Please design the floor of the electronics cage that hangs under our gantry robot's carriage. People below should be able to see the power board through it.

Take the cage's middle as datum. Four posts, 20 mm square, stand at ±140, ±140, with M6 threads in their lower ends. The board measures 250 x 230 mm and sits on eight standoffs with M3 studs 6 mm long, at ±118, ±90 and at ±60, ±60. The inner four take the push when plugs go in, about 50 N each. A 260 g network switch has M4 threads at x ±55, y −136, and stands on the floor too.

The floor also keeps the posts square while the carriage starts and stops. Two a year, indoors.

Seeing the board calls for openings, while the posts need bracing and the plugs need support. A frame with a diagonal cross answers all three.

It is laser-cut from 6 mm 6061, 300 mm square, so that its edges are flush with the posts. The rim is 30 mm wide. The two 22 mm braces run from corner to corner, stop the frame from going out of square, and pass right under the inner four standoffs. Plug forces therefore go straight into metal. In each corner the window is cut back by 37 mm, which leaves a land for the outer standoff.

Six millimetres gives the M3 studs thread over their whole length. It also lets the M6 screws be countersunk from below, so their heads don't stick out under the cage. Inside corners are rounded to 3 mm. The switch's two holes fall in the rim.

CAD program (build123d, mm):

```python
"""Cage floor. A frame with a diagonal cross, through which the power board shows."""

from build123d import *

CLEAR = {2.5: 2.9, 3: 3.4, 4: 4.5, 5: 5.5, 6: 6.6, 8: 9}  # ISO 273, medium
SINK = 2.24  # ISO 10642: head over thread
SUNK = 0.3  # countersunk heads lie this far under the face
DOWN = (Align.CENTER, Align.CENTER, Align.MAX)
FLIP = Rot(180, 0, 0)


def corners(dx, dy, z=0, x=0, y=0, down=False):
    return [Pos(x + i * dx / 2, y + j * dy / 2, z) * Rot(180 * down, 0, 0) for i in (-1, 1) for j in (-1, 1)]


def within(frame, spots, lift=0):
    return [frame * spot * Pos(0, 0, lift) for spot in spots]


def bore(spots, diameter, depth):
    with Locations(*spots):
        Cylinder(diameter / 2, depth, align=DOWN, mode=Mode.SUBTRACT)


def countersunk(spots, thread, depth):
    bore(spots, CLEAR[thread], depth)
    mouth = SINK * thread / 2 + SUNK + 1
    with Locations(*within(Pos(), spots, 1)):
        Cone(CLEAR[thread] / 2, mouth, mouth - CLEAR[thread] / 2, align=DOWN, mode=Mode.SUBTRACT)


PLATE = 6
CAGE = 300
POST = 20
CAGE_BAR, CAGE_BRACE = 30, 22
POWER_BOARD_POSTS = corners(236, 180) + corners(120, 120)  # the inner four take the push on the plugs
SWITCH_HOLES = [Pos(x, 0, 0) * FLIP for x in (-55, 55)]
SWITCH_Y = -CAGE / 2 + 14


def sheet(x0, x1, y0, y1, thickness, radius=4):
    with BuildSketch() as outline:
        with Locations(((x0 + x1) / 2, (y0 + y1) / 2)):
            RectangleRounded(x1 - x0, y1 - y0, radius)
    extrude(outline.sketch, thickness)


inner = CAGE - 2 * CAGE_BAR
with BuildSketch() as windows:
    Rectangle(inner, inner)
    for turn in (45, -45):
        Rectangle(2 * CAGE, CAGE_BRACE, rotation=turn, mode=Mode.SUBTRACT)
    with GridLocations(inner, inner, 2, 2):
        Rectangle(2 * CAGE_BAR + 14, 2 * CAGE_BAR + 14, mode=Mode.SUBTRACT)
    fillet(windows.vertices(), 3)
with BuildPart() as floor:
    sheet(-CAGE / 2, CAGE / 2, -CAGE / 2, CAGE / 2, PLATE, 3)
    extrude(windows.sketch, PLATE, mode=Mode.SUBTRACT)
    countersunk(corners(CAGE - POST, CAGE - POST, down=True), 6, PLATE)
    bore(within(Pos(), POWER_BOARD_POSTS, PLATE), 3, PLATE)
    bore(within(Pos(0, SWITCH_Y, 0), SWITCH_HOLES), CLEAR[4], PLATE)

result = floor.part
```
